Under each leg of a conveyor stand, a plate spreads up to 3.1 kN onto a warehouse floor and ties the leg down, since the empty conveyor would tip at a sideways push of about 150 N. The leg is a steel channel, 82.6 mm wide along the conveyor and 40.8 mm deep across it, with 2.7 mm walls, and it is welded on centrally. The installer uses two M10 or 3/8 in floor anchors and needs room for a socket beside the leg. Where two conveyors meet, the next stand's centre is 194 mm away along the line; 32,000 plates a year.

A flat blank is all that is needed, pierced and cut in one stroke of a compound die. I take 4 mm S235, which welds cleanly, and plate it with the leg after welding.

The plate is 50 mm across the conveyor, which leaves a land of 4.6 mm on either side of the leg for the weld bead. Along the conveyor it is 165 mm long, so neighbouring feet stay 29 mm apart where two stands meet.

The anchors go in 11 mm holes, 127 mm apart, beyond the leg's two sides. Each hole's edge lies 16.7 mm from the leg, enough for a washer and socket, and 13.5 mm from the plate's end. The corners are rounded to 3 mm, and tumbling dulls the edges that shoes and hands meet.

CAD program (FreeCAD, mm):

```python
"""Foot."""

import FreeCAD as App
import Part
from FreeCAD import Vector

CLEAR = {6: 6.6, 10: 11}  # clearance holes, ISO 273 medium
CORNER = 3
FOOT_L, FOOT_W, FOOT_T, ANCHORS = 165, 50, 4, 127  # holes for M10 or 3/8 in floor anchors

foot = Part.makeBox(FOOT_W, FOOT_L, FOOT_T, Vector(-FOOT_W / 2, -FOOT_L / 2, 0))
corners = [e for e in foot.Edges if e.BoundBox.ZLength > FOOT_T / 2]
foot = foot.makeFillet(CORNER, corners)
for y in (-ANCHORS / 2, ANCHORS / 2):
    foot = foot.cut(Part.makeCylinder(CLEAR[10] / 2, FOOT_T + 2, Vector(0, y, -1)))

result = foot
Part.show(result)
```
